At the end of an air cylinder's rod, this piece carries a vacuum nozzle that picks and presses rhinestones about 150 times a minute. The rod offers 7.5 mm of M4 thread. The nozzle has a ground stem, 5.96 mm thick and 15 mm long above a 9 mm collar, with a groove 3.6 mm thick from 6.7 to 13 mm above the collar. It must give 3 mm against a spring, 5.5 mm across and 8 mm long when fitted, before the collar takes the cylinder's full 39 N. An M3 screw in the groove retains the nozzle, and an M3 barb brings vacuum to the same groove. The holder passes through a fork 15.4 mm wide. Lint is about; 200 are made a year.

I start from 12 mm hexagon bar in 303 stainless, sawn to 28 mm. The flats take a spanner when the holder is locked on the rod, and give the barb and screw flat seats. Across corners it is 13.9 mm, so it passes the fork.

The lengths follow from the stack. Spring and stem need 8 + 15 = 23 mm, less the 3 mm that the collar stands off at rest, so the reamed 6 mm bore is 20 mm deep. The remaining 8 mm carry the M4 thread, and the step between the two is the spring's seat.

One M3 cross hole goes through both walls, 8.5 mm above the lower end. The barb sits on one side and the retaining screw on the other. At rest the screw meets the groove's upper shoulder; at full give it is still 0.3 mm clear of the lower one. Each wall is 3 mm thick, six turns of M3. The collar lands on the flat lower end.

The part in CadQuery (millimetres):

```python
"""Nozzle holder."""

from math import sqrt
import cadquery as cq

HOLDER_L = 28
HOLDER_PORT = 19.5
HOLDER_BORE = 6
SPRING_SEAT = 8

holder = (
    cq.Workplane("XY")
    .polygon(6, 2 * 12 / sqrt(3))
    .extrude(-HOLDER_L)
    .faces(">Z")
    .workplane()
    .hole(4, SPRING_SEAT)
    .faces("<Z")
    .workplane()
    .cskHole(HOLDER_BORE, HOLDER_BORE + 0.8, 90, depth=HOLDER_L - SPRING_SEAT)
)

# for the barb and, opposite, the retaining screw
port = cq.Workplane("XZ", origin=(0, 0, -HOLDER_PORT)).circle(3 / 2).extrude(6, both=True)

result = holder.cut(port)
```
